An infrared obstacle sensor looks forward through a window in a tractor's cabinet, and this part holds it at the right height and lets a fitter set its tilt. The sensor weighs 150 g and measures 76 mm across, 44 mm deep and 36 mm high, with an M4 thread in the middle of each end. Its centre belongs 63 mm above a steel deck, midway between two M6 threads that are 40 mm apart across the vehicle. The window's inner face lies 26.5 mm ahead of that centre. Once the cabinet is on, a key reaches the sensor only from the two sides, through a 12 mm hole in line with each end thread and 157 mm out from it. The setting must survive vibration from a factory floor. The yearly number is 150.

The end threads lie on one line through the sensor's middle, so they can serve as both tilt axis and clamp. That makes the bracket a plain U: a foot on the deck and an arm at each end of the sensor.

The arms stand 76 mm apart inside, the width of the sensor, and are thin enough for the M4 screws to pull them against it. Friction then holds the angle, and a key at each side loosens it. The screws don't turn the sensor: with both slack, a 200 mm key is slanted in through the same hole and presses the sensor's top edge down at the front or the back, where it stands clear of the arms. The 4.5 mm holes are 63 mm up, with 10 mm of arm above their centres.

When tilted, the sensor's corners sweep a radius of 28 mm. They stay 34 mm above the deck, well over the heads of the two M6 foot screws. Ahead, they meet the window at a tilt of about 18 degrees up or down, so the setting must stay short of that. The strip is 30 mm wide and 2 mm thick, laser-cut from galvanised sheet and bent twice, so it needs no coating.

CAD program (CadQuery, mm):

```python
"""Sensor bracket. The obstacle sensor tilts between its arms, and their screws clamp it."""

import cadquery as cq

CLEAR = {3: 3.4, 4: 4.5, 5: 5.5, 6: 6.6, 8: 9, 10: 11}  # clearance holes
BAND_Z = 125
BAND_H = 70
DECK_Z = BAND_Z + BAND_H
WINDOW_Z = 258
GALV_T = 2
EYE = (76, 44, 36)
EYE_SCREWS_X = 20


def pair(x, *rest):
    return [(-x, *rest), (x, *rest)]


x, pivot = EYE[0] / 2 + GALV_T, WINDOW_Z - DECK_Z

inside = (
    cq.Workplane("XY", origin=(0, 0, GALV_T))
    .box(2 * (x - GALV_T), 30, pivot + 10, centered=(True, True, False))
    .edges("|Y and <Z")
    .fillet(GALV_T)
)

part = (
    cq.Workplane("XY")
    .box(2 * x, 30, pivot + 10, centered=(True, True, False))
    .edges("|Y and <Z")
    .fillet(2 * GALV_T)
    .cut(inside)
    .copyWorkplane(cq.Workplane("XY", origin=(0, 0, GALV_T)))
    .pushPoints(pair(EYE_SCREWS_X, 0))
    .hole(CLEAR[6])
    .copyWorkplane(cq.Workplane("YZ", origin=(x, 0, 0)))
    .pushPoints([(0, pivot)])
    .hole(CLEAR[4])
)

result = part
```
